- Guides the bolt that locks the lid of a delivery robot's cargo bin.
- Datum: the outer face of the bin's front wall; distances run inward along the bolt.
- The bin is moulded HDPE and hollow here. The bolt passes two walls, at 0 to 4 mm and 55 to 59 mm, each with a 10 mm hole.
- The bolt is 6 mm in diameter. Drawn back, its tip is at 60 mm.
- The lid's tab swings past at 63.5 mm.
- The lock is screwed over the front hole. Its face has a recess, 14 mm across and 2.2 mm deep.
- Someone prying at the lid loads the bolt sideways with about 370 N.
- Rain, dust, -20 to 40 °C, no lubrication.
- 200 a year.

Alone, the bolt would bear on the edges of two soft 4 mm walls and wear them oval. One sleeve through both spreads the 370 N and keeps the holes in line. Acetal slides dry on steel and turns well from rod, which suits 200 a year.

It reaches 61.5 mm inward. That covers the drawn-back bolt's tip at 60 mm and leaves 2 mm to the passing tab. The bore is 6.5 mm: 0.5 mm of play, so the bolt still runs if the moulded walls are a little out of line.

The outside is 0.08 mm over the hole for a light press. HDPE creeps, so the press alone won't hold for years. A barb 0.35 mm high snaps in behind the front wall, 4.7 mm from the flange. The flange, 13 mm across and 2 mm thick, fits the lock's recess, so the lock traps the sleeve.

The model, in build123d:

```python
"""Latch sleeve. z = 0 is the outer face of the bin's front wall; inward is -z."""

from build123d import *

HATCH_X0 = -109
BIN_X0 = -168
LID_X0 = HATCH_X0 + 4.5
LATCH_SLEEVE_D = 10
SLEEVE_PRESS = 0.08
BARB = 0.35
LATCH_BARB_AT = 4.7
LATCH_BOLT = 6
LATCH_GAP = 2
LATCH_FLANGE = 2


def section(*points):
    """Half section of a round piece from (radius, z) corners; a third number chamfers that corner."""
    outline = []
    for before, corner, after in zip(points[-1:] + points[:-1], points, points[1:] + points[:1]):
        here = Vector(*corner[:2])
        outline += [here + (Vector(*p[:2]) - here).normalized() * corner[2] for p in (before, after)] if len(corner) > 2 else [here]
    with BuildSketch(Plane.XZ) as half:
        Polygon(*outline, align=None)
    return half.sketch.face()


bore = LATCH_BOLT + 0.5
d = LATCH_SLEEVE_D
length = LID_X0 - LATCH_GAP - BIN_X0
flange = LATCH_FLANGE
barb_at = LATCH_BARB_AT

r = (d + SLEEVE_PRESS) / 2
with BuildPart() as bush:
    revolve(section((bore / 2, -length), (r, -length, 0.6), (r, -barb_at - 3), (r + BARB, -barb_at - 0.5), (r + BARB, -barb_at), (r, -barb_at), (r, 0), (d / 2 + 1.5, 0), (d / 2 + 1.5, flange), (bore / 2, flange)), Axis.Z)

result = bush.part
```
